Nose and tail of a push-along toy each need a small idler that keeps the body from tipping onto the floor. It turns on a fixed steel pin, 2.5 mm in diameter, whose axis is 11.7 mm above the ground when the toy stands level on its drive wheels. In that position the idler must stay between 0.5 and 1 mm off the ground, so that it never takes the weight off them.

It works through a window 16.5 mm wide, under a hood with an inside radius of 12 mm about the pin's axis. The pin is held from about 8.5 mm either side of the middle. Someone leaning on one end of the toy can put 250 N on it. No grease; hair, dust and wet floors are normal. We need 60,000 a year.

With a diameter of 22 mm, and the roller hanging 0.1 mm low in its bore's play, the tread is 0.6 mm off the ground, inside the band asked for. About 1 mm is left under the hood. The width of 14.5 mm gives 2 mm of side play in the window.

Acetal runs dry on the steel pin. The roller is moulded, with cores from both sides that leave a rim about 2 mm thick, a 1.8 mm web in the middle and a 6 mm hub.

The bore is 2.7 mm and parallel over the full width. The hub is held by the web alone and is softer than the pin, so under 250 N the two bend together and the load spreads along the bore. They share the 125 × 8.5 = 1060 N·mm at mid-span by their stiffness, about 0.17 N·m² for the hub and 0.38 N·m² for the pin. That puts about 1060 × 0.38 / 0.55 = 730 N·mm on the middle of the pin, or 480 MPa, which its steel must bear without yielding; a bore tapered to its middle would load the pin at mid-span, with the whole 1060 N·mm, and bend it almost half as much again. The tread has a slight crown and 1 mm shoulders.

The part in CadQuery (millimetres):

```python
"""Roller."""

import cadquery as cq

ROOT_R = 0.8  # inside corners of the mouldings
CROWN, SHOULDER_R = 0.25, 1
ROLLER_D = 22
ROLLER_W = 14.5
ROLLER_HUB_D, ROLLER_T = 6, 1.8
PIN_D, PIN_PLAY = 2.5, 0.2


def tread(d, width):
    """A crowned drum with rounded shoulders, about z and centred."""
    edge = d / 2 - CROWN
    section = (
        cq.Sketch()
        .arc((edge, -width / 2), (d / 2, 0), (edge, width / 2))
        .segment((0, width / 2))
        .segment((0, -width / 2))
        .close()
        .assemble()
        .vertices(">X")
        .fillet(SHOULDER_R)
    )
    return cq.Workplane("XZ").placeSketch(section).revolve(360, (0, 0, 0), (0, 1, 0))


inner_r, bore_d = ROLLER_D / 2 - ROLLER_T - CROWN, PIN_D + PIN_PLAY

# cored from both sides down to a middle web
face, web = ROLLER_W / 2, ROLLER_T / 2
core_section = (
    cq.Sketch()
    .polygon(
        [
            (ROLLER_HUB_D / 2, face),
            (inner_r, face),
            (inner_r - 0.1, web),
            (ROLLER_HUB_D / 2 + 0.1, web),
            (ROLLER_HUB_D / 2, face),
        ]
    )
    .vertices("<Y")
    .fillet(ROOT_R)
)
core = cq.Workplane("XZ").placeSketch(core_section).revolve(360, (0, 0, 0), (0, 1, 0))

# A parallel bore spreads the load along the pin; one tapered to its middle would load the pin at mid-span
bore = cq.Workplane("XY").cylinder(ROLLER_W, bore_d / 2)

result = (
    tread(ROLLER_D, ROLLER_W)
    .cut(core)
    .cut(core.mirror("XY"))
    .cut(bore)
    .faces("<Z or >Z")
    .edges(cq.selectors.RadiusNthSelector(0))
    .chamfer(0.3)
)
```
